A gearmotor drives a conveyor's head shaft through a short roller chain at 1:1. Its own sprocket has 19 teeth for ISO 606 12A-1 chain (pitch 19.05, roller 11.91, inner width 12.57, plates 18 mm high). We need the matching one on the head shaft, 40 a year.

From the chain's middle plane, outward is toward the shaft's bearing:
- a side plate stands 23 mm outward;
- the next sprocket's face is 34.15 mm inward, and may be touched.

The shaft is 45 mm. Its 14 x 9 mm key stands 3.5 mm out and ends, rounded, 1 mm outward of the chain's plane.

A torque limiter slips at 280 N m, and that is the greatest load. Speed is 42 rpm, for two shifts a day.

The ratio sets 19 teeth on a 115.7 mm pitch circle. At 280 N m the chain pulls with 280 / 0.0579 = 4.8 kN.

A hub on the bearing's side would have about 17 mm at most, and the key doesn't reach it, so it all goes inward. The sprocket is 40 mm long and its hub ends against the next sprocket, which fixes its place. The hub is 75 mm across. The chain's plates come down to about 97 mm, so they clear it, and 11 mm of wall remains over the keyway.

The key decides the hub's length. At the shaft's surface it carries 280 / 0.0225 = 12.4 kN. About 27 mm of its straight flank bears in the hub, 3.5 mm deep: 131 MPa, which C45 takes.

The blank is turned, the teeth are milled and hardened for wear, the keyway is broached and the bore ground. An M8 set screw holds the sprocket along the shaft. It is blackened.

CAD program (build123d, mm):

```python
"""Drive sprocket."""

import math
from build123d import *

CHAIN_12A = (19.05, 11.91, 12.57, 18, 2.4, 11.7)
DRIVE_TEETH = 19
HEAD_D = 45
KEYS = {45: (14, 9, 5.5, 3.8), 35: (10, 8, 5, 3.3), 20: (6, 6, 3.5, 2.8)}  # DIN 6885: width, height, depth in shaft and hub
BORE_LEAD = 0.5
SPROCKET_L = 40
HEAD_HUB = 75
SET_SCREW_AT = 21
Y = Vector(0, 1, 0)
UP = (Align.CENTER, Align.CENTER, Align.MIN)


def pitch_radius(chain, teeth):
    return chain[0] / 2 / math.sin(math.pi / teeth)


def holes(d, depth, way, points):
    """Holes in the piece being built, from each point along one way."""
    if points:
        with Locations(*[Plane(origin=point, z_dir=way) for point in points]):
            Cylinder(d / 2, depth, align=UP, mode=Mode.SUBTRACT)


def block(xs, ys, zs, mode=Mode.ADD):
    """A box between these limits in the piece being built."""
    with Locations((sum(xs) / 2, sum(ys) / 2, sum(zs) / 2)):
        Box(abs(xs[1] - xs[0]), abs(ys[1] - ys[0]), abs(zs[1] - zs[0]), mode=mode)


def both(size, middle=0):
    return middle - size / 2, middle + size / 2


def half_section(points):
    """The (radius, z) outline of a turned piece."""
    with BuildSketch(Plane.XZ) as section:
        with BuildLine():
            Polyline(*points, close=True)
        make_face()
    return section.sketch


def tip_radius(chain, teeth):
    return round(2 * pitch_radius(chain, teeth) + chain[0] / 2) / 2


def gap_form(chain, teeth):
    """ISO 606: the radii of seat and flank, half the seat's angle, and the flank's angle."""
    pitch, roller = chain[:2]
    flank = 0.12 * roller * (teeth + 2)
    return 0.505 * roller + 0.05, flank, math.radians(70 - 45 / teeth), 0.47 * pitch / flank


def tooth_gaps(chain, teeth):
    """The gaps of a sprocket, with a tooth on X."""
    pitch, (seat, flank, half, sweep) = chain[0], gap_form(chain, teeth)
    root = (-seat * math.cos(half), seat * math.sin(half))
    with BuildSketch() as gap:
        with BuildLine():
            side = JernArc(root, (math.sin(half), math.cos(half)), flank, math.degrees(sweep))
            mirror(side, Plane.XZ)
            ThreePointArc(root, (-seat, 0), (root[0], -root[1]))
            tip = side @ 1
            Polyline(tip, (pitch / 2, 0), (tip.X, -tip.Y))
        make_face()
    with BuildSketch() as gaps:
        with PolarLocations(pitch_radius(chain, teeth), teeth, start_angle=180 / teeth):
            add(gap.sketch)
    return gaps.sketch


def sprocket_outline(chain, teeth, hub, length):
    """The blank from its flat face to the hub's end; z = 0 is the teeth's middle plane."""
    tip, half, relief, run = tip_radius(chain, teeth), chain[5] / 2, round(chain[0] / 12, 1), round(chain[0] / 3)
    end = length - half
    return [(tip - run, -half), (tip, relief - half), (tip, half - relief), (tip - run, half), (hub / 2 + 1, half), (hub / 2, half + 1),
            (hub / 2, end - 1), (hub / 2 - 1, end)]


def bore_outline(d, z0, z1, lead=BORE_LEAD):
    return [(d / 2 + lead, z1), (d / 2, z1 - lead), (d / 2, z0 + lead), (d / 2 + lead, z0)]


def hub_keyway(bore, zs):
    width, _, _, deep = KEYS[bore]
    block((0, bore / 2 + deep), both(width), zs, mode=Mode.SUBTRACT)


def keyed_sprocket(chain, teeth, bore, hub, length, screw, screw_at):
    outline = sprocket_outline(chain, teeth, hub, length)
    ends = outline[0][1], outline[-1][1]
    with BuildPart() as part:
        revolve(half_section(outline + bore_outline(bore, *ends)), Axis.Z)
        extrude(tooth_gaps(chain, teeth), chain[5], both=True, mode=Mode.SUBTRACT)
        hub_keyway(bore, ends)
        holes(screw, hub / 2, Y, [(0, 0, screw_at)])
    return part.part


DRIVE_SPROCKET = (CHAIN_12A, DRIVE_TEETH, HEAD_D, HEAD_HUB, SPROCKET_L, 8, SET_SCREW_AT)

result = keyed_sprocket(*DRIVE_SPROCKET)
```
